- Feeds ten fuses in a row from one 375 A supply at 400 V DC.
- Datum: the first fuse's M8 stud; x right, y up. Studs follow every 60 along x.
- Currents from the left: 125, 75, 50, 50, 25, 25, 12.5, 5, 5 and 2.5 A.
- Insulators with M10 threads at x 30, 210 and 510, 10 below the stud line. The supply bar is bolted on at x 210.
- All seats are level.
- Live fuse clips begin 11.75 above the stud line. A bar of opposite polarity has its top edge 65 below it and its centre 85 below.
- A fault can reach 10 kA. Cabinet air up to 65 °C.
- 60 a year.

The supply enters between the fourth and fifth fuses, so 300 A flows left and 75 A right. No section carries the full 375 A. A flat copper bar 40 × 5 has (40 − 11) × 5 = 145 mm² beside the supply hole, which gives 2.1 A/mm².

The fuse holes lie 10 above the bar's centreline. Its top edge then stops 1.75 short of the clips, and the extra width hangs below, where there is room. The supports fall midway between fuse holes, so no two holes weaken one section. The bar is 570 long, 15 past each end stud.

At 10 kA the other bar, 75 away between centres, pushes with 267 N/m. Over the 300 span that is 80 N and about 2 MPa. The bar is laser cut from ETP copper, with 9 and 11 mm holes, and tinned for its joints.

The model, in OpenSCAD:

```openscad
// Positive busbar. The first fuse's stud, the brief's datum, lies at x = -255, y = 10 here;
// y = 0 is the bar's centreline, and z = 0 its back face, on the seats.

$fn = 96;
eps = 0.1;

function row(count, pitch, middle = 0) =
    [for (k = [0 : count - 1]) middle + (k - (count - 1) / 2) * pitch];

CLEAR_8 = 9;
CLEAR_10 = 11;
POLE_XS = [-45, 45];
BAR_T = 5;
BAR_W = 40;
BAR_R = 2;
NECK_W = 30;
UNIT_XS = row(10, 60, 15);
FUSE_Z = 1250;
FUSE_STUD = 50;
PLUS_Z = 1190;
PLUS_SUPPORTS = [-225, POLE_XS[0], 255];

// An extruded rectangle, with corners of radius r.
module slab(w, h, t, r) {
    linear_extrude(t)
        offset(r)
            square([w - 2 * r, h - 2 * r], center = true);
}

module holes(d, xs, y) {
    for (x = xs)
        translate([x, y, -eps])
            cylinder(d = d, h = BAR_T + 2 * eps);
}

module bar() {
    first = UNIT_XS[0];
    last = UNIT_XS[len(UNIT_XS) - 1];

    difference() {
        translate([(first + last) / 2, 0, 0])
            slab(last - first + NECK_W, BAR_W, BAR_T, BAR_R);
        holes(CLEAR_8, UNIT_XS, FUSE_Z - FUSE_STUD - PLUS_Z);
        holes(CLEAR_10, PLUS_SUPPORTS, 0);
    }
}

bar();
```
